In the turning drive of a small robot, this gear passes the motor's torque to a 90-tooth acetal wheel of module 1, 20 degrees, 54 mm away, and must slip on its own hub when a child twists the robot's head. The acetal hub has a 15 mm flange and a sleeve of 9 mm diameter that tapers by 0.15 mm in diameter over 8 mm; from the flange's face, the wheel spans 1 to 7 mm, its own teeth narrowed over the first millimetre, and a steel coil spring, 12 mm outside, pushes toward the flange from 8 mm with 44 N. It slips at 0.12 N m, runs dry at 28 rpm with 0.3 mm backlash in the mesh, and the wheel is lowered onto it from the spring's side without sight; 60,000 a year.

At module 1 the 54 mm between centres leaves 2 x 54 - 90 = 18 teeth. I mould it in nylon (PA6), because it rubs on acetal at the hub and at the wheel, and unlike plastics wear less on each other.

The gear is 8 mm long, from flange to spring. Both end faces are flat, since they are the clutch's friction faces. The bore is 9.2 mm and tapers with the sleeve, so the 0.1 mm of play a side stays the same along its length.

The teeth are thinned to 1.42 mm at the pitch circle, this gear's half of the backlash. Over the last millimetre on the spring's side they narrow to 0.72 mm and drop by 0.7 mm, so the wheel finds its way into mesh. At slip a tooth carries 0.12 / 0.009 = 13 N. Over 5 mm of full contact, with the load at the tooth's tip, 2.1 mm above a root 1.45 mm thick, that is 6 x 13 x 2.1 / (5 x 1.45 x 1.45) = 16 MPa, which nylon bears. Sharp corners at the roots could double that stress and start a crack after many twists of the head, so a radius of 0.3 mm joins each flank to the root. It holds the rise to about a quarter, or 20 MPa, and the wheel's tips stay clear of it.

The model, in build123d:

```python
"""Pinion."""

import math
from build123d import *

CUT = Mode.SUBTRACT
GEAR_MODULE = 1
PINION_TEETH = 18
BACKLASH = 0.3
TOOTH_LEAD = 1
ROOT_R = 0.3  # between flank and root circle, against cracks
PINION_PLAY = 0.2
SLEEVE_D = 9
PINION_W = 8


def turned(*profile):
    """A body of revolution about z, from (radius, height) corners."""
    return Solid.revolve(Face(Wire.make_polygon([(r, 0, z) for r, z in profile])), 360, Axis.Z)


def bore(d, mouth, end, narrowing=0.0):
    """A cored hole with a lead-in at its mouth."""
    way = math.copysign(0.4, end - mouth)
    return turned((0, mouth), (d / 2 + 0.3, mouth), (d / 2, mouth + way), (d / 2 - narrowing, end), (0, end))


def toothed(teeth, z, pointed=False):
    """The outline of an involute spur gear, 20 degrees, with a tooth on +x. Pointed: thinner and lower, for the ends that slide into mesh."""
    pitch, thinning = GEAR_MODULE * teeth / 2, BACKLASH + 1.4 * pointed
    base, tip, root = pitch * math.cos(math.radians(20)), pitch + GEAR_MODULE * (0.3 if pointed else 1), pitch - 1.25 * GEAR_MODULE
    involute = lambda r: math.tan(math.acos(min(base / r, 1))) - math.acos(min(base / r, 1))
    half = lambda r: (math.pi * GEAR_MODULE - thinning) / (4 * pitch) + involute(pitch) - involute(r)
    at = lambda r, a: Vector(r * math.cos(a), r * math.sin(a), z)
    low, edges = max(base, root), []
    turn, foot = math.asin(ROOT_R / (root + ROOT_R)), math.sqrt(root**2 + 2 * root * ROOT_R)  # where the root's radius ends: angle off the flank, height on it
    for k in range(teeth):
        a, step = 2 * math.pi * k / teeth, 2 * math.pi / teeth
        for side in (-1, 1):
            edges.append(Edge.make_three_point_arc(*(at(r, a + side * half(r)) for r in (low, pitch, tip))))
            heel, top = (at(r, a + side * half(low)) for r in (foot, low))
            edges.append(Edge.make_line(heel, top))
            edges.append(Edge.make_tangent_arc(heel, heel - top, at(root, a + side * (half(low) + turn))))
        edges.append(Edge.make_three_point_arc(at(tip, a - half(tip)), at(tip, a), at(tip, a + half(tip))))
        edges.append(Edge.make_three_point_arc(at(root, a + half(low) + turn), at(root, a + step / 2), at(root, a + step - half(low) - turn)))
    return Wire(edges)


def gear_blank(teeth, square_end, pointed_end):
    full = pointed_end + math.copysign(TOOTH_LEAD, square_end - pointed_end)
    return Solid.make_loft([toothed(teeth, square_end), toothed(teeth, full), toothed(teeth, pointed_end, True)], ruled=True)


with BuildPart() as pinion:
    add(gear_blank(PINION_TEETH, 0, PINION_W))
    add(bore(SLEEVE_D + PINION_PLAY, 0, PINION_W, 0.07), mode=CUT)  # drafted as the sleeve is

result = pinion.part
```
